Design the lid of a drone's front electronics bay, 1,000 a year. It closes a frame 162 mm long and 414 mm wide on a 2 mm foam gasket that should be squeezed by 30%. At the two front corners, cast arm mounts stand flush with the frame's side and front faces, and rise up to 10 mm past the lid's lower edge. Above the frame they also fill the corner between the two faces, to a radius of 15 mm. From the middle of the lid's lower edge, M5 screws come up from below at 19 mm behind and 66 mm ahead, 193.5 mm to each side. Two satellite antennas with M12 studs stand 47 mm ahead and 160 mm to each side, on seats 117 mm up. Leads inside reach 53 mm up. A radar looks forward through a separate dark pane, which needs an opening about 250 mm wide and 41 mm high. Sun, chemical mist and a daily hose-down are normal, and the aircraft should be easy to see.

Sun and visibility point to ASA, moulded in orange so that no paint can peel. The shell is 2.5 mm thick and 66 mm high, which clears the leads. Its sides lean 2° to leave the mould.

The antenna seats are hollow posts moulded in one with the lid, with 3° of draft and a 12.5 mm hole in each top. Separate posts would add two joints to seal. The core that forms the inside also forms the radar's opening, so the tool needs no slide there.

Four bosses take M5 brass inserts from below, so no screw hole pierces the top. The bosses reach 1.4 mm below the edge and land on the frame: they set the 2 mm foam to 1.4 mm however hard the screws are turned. A sloping facet cuts each front corner, and two shallow fields on top take labels.

The lid is 412 mm wide at its lower edge, and the gap between the arm mounts is 414 mm. A moulding of this width varies by about 0.2%, or 0.8 mm, so with walls flush with the frame a wide one would jam before its bosses land. The side walls therefore stand 1 mm inside the mounts' faces, which leaves a lid that is 0.8 mm too wide 0.6 mm on each side, and the front wall stands 0.5 mm inside. The front corners keep their 16 mm radius, which clears the mounts' 15 mm.

CAD program (CadQuery, mm):

```python
"""Front cover."""

import math
import cadquery as cq

FRAME_SIDE = 207
POD_X, POD_L, POD_R = 317, 162, 16
COVER_WALL, COVER_DRAFT, COVER_SHOULDER, COVER_H, COVER_BEVEL = 2.5, 2, 52, 66, 15
SIDE_PLAY, FRONT_PLAY = 1, 0.5  # from the lid's lower edge to the arm mounts' faces
FACET_AT, FACET_TURN, FACET_LEAN = (77 - FRONT_PLAY, 203 - SIDE_PLAY, 30), 53, 38  # a facet on each of a cover's two outer corners
GASKET_GAP = 1.4
COVER_ROW = 193.5
COVER_SCREWS = [(x - POD_X, s * COVER_ROW) for x in (298, 383) for s in (1, -1)]
WINDOW_W = 250
WINDOW_H = 41
POST_X, POST_Y, POST_H, POST_D = 47, 160, 117, 56
BOTH = (1, -1)


def sin(a):
    return math.sin(math.radians(a))


def cos(a):
    return math.cos(math.radians(a))


def tan(a):
    return math.tan(math.radians(a))


def peg(d, at, length, draft=0):
    """A cylinder, or a cone that narrows by its draft from d at its foot."""
    if draft:
        solid = cq.Solid.makeCone(d / 2, d / 2 - length * tan(draft), length, cq.Vector(*at))
    else:
        solid = cq.Solid.makeCylinder(d / 2, length, cq.Vector(*at))
    return cq.Workplane(obj=solid)


def cover_body(wall):
    """The cover's outside, or with a wall the room in it."""
    lean = COVER_SHOULDER * tan(COVER_DRAFT)
    rows = [(0, wall), (COVER_SHOULDER - wall * 0.4, lean + wall), (COVER_H - wall, COVER_BEVEL + wall * 0.45)]
    sections = [
        cq.Sketch()
        .rect(POD_L - FRONT_PLAY - 2 * inset, 2 * (FRAME_SIDE - SIDE_PLAY - inset))
        .vertices()
        .fillet(POD_R - wall)
        .moved(cq.Location(cq.Vector(-FRONT_PLAY / 2, 0, z)))
        for z, inset in rows
    ]
    body = cq.Workplane("XY").placeSketch(*sections).loft(ruled=True, clean=False).val()
    body = body.fillet(8 - wall, [e for e in body.Edges() if e.BoundingBox().zlen < 1e-3 and e.Center().z > 1])
    for s in BOTH:
        x, y, z = FACET_AT
        normal = cq.Vector(cos(FACET_LEAN) * cos(FACET_TURN), s * cos(FACET_LEAN) * sin(FACET_TURN), sin(FACET_LEAN))
        facet = cq.Plane(origin=(x, s * y, z), normal=normal)
        corner = cq.Workplane(facet).workplane(offset=-wall).rect(400, 400).extrude(100)
        body = body.cut(corner.val())
        rim = cq.Workplane(obj=body).faces(cq.selectors.ParallelDirSelector(normal)).edges().vals()
        body = body.fillet(6 - wall, rim)
    return cq.Workplane(obj=body)


def cover_skin(wall):
    skin = cover_body(wall)
    for s in BOTH:
        skin = skin.union(peg(POST_D - 2 * wall, (POST_X, s * POST_Y, 45), POST_H - 45 - wall, 3))
    return skin.edges(">Z").fillet(4 - wall)


def window_opening():
    return (
        cq.Workplane("YZ", origin=(POD_L / 2 - 6, 0, 0))
        .polyline([(-WINDOW_W / 2 - 4, -1), (WINDOW_W / 2 + 4, -1), (WINDOW_W / 2 - 3, WINDOW_H), (3 - WINDOW_W / 2, WINDOW_H)])
        .close()
        .extrude(8)
        .edges("|X and >Z")
        .fillet(7)
    )


boss_h = COVER_H + GASKET_GAP
boss_room = cover_body(COVER_WALL / 2).union(
    cq.Workplane("XY", origin=(0, 0, -2)).box(2 * POD_L, 2 * FRAME_SIDE, 6)
)
outside, room = cover_skin(0), cover_skin(COVER_WALL)

shell = outside.cut(room)
for x, y in COVER_SCREWS:
    shell = shell.union(peg(10.6, (x, y, -GASKET_GAP), boss_h, -0.5).intersect(boss_room))
for x, y in COVER_SCREWS:  # an insert's seat, and the core beyond it
    shell = shell.cut(peg(6, (x, y, -GASKET_GAP), 9))
    shell = shell.cut(peg(6, (x, y, 9 - GASKET_GAP), COVER_H, 0.5).intersect(room))

shell = shell.cut(window_opening())
for s in BOTH:
    shell = shell.cut(peg(12.5, (POST_X, s * POST_Y, POST_H - 6), 8))

# label fields
for s in BOTH:
    field = cq.Workplane("XY", origin=(13, s * 98, COVER_H)).box(70, 48, 1).edges("|Z").fillet(4)
    shell = shell.cut(field)

result = shell
```
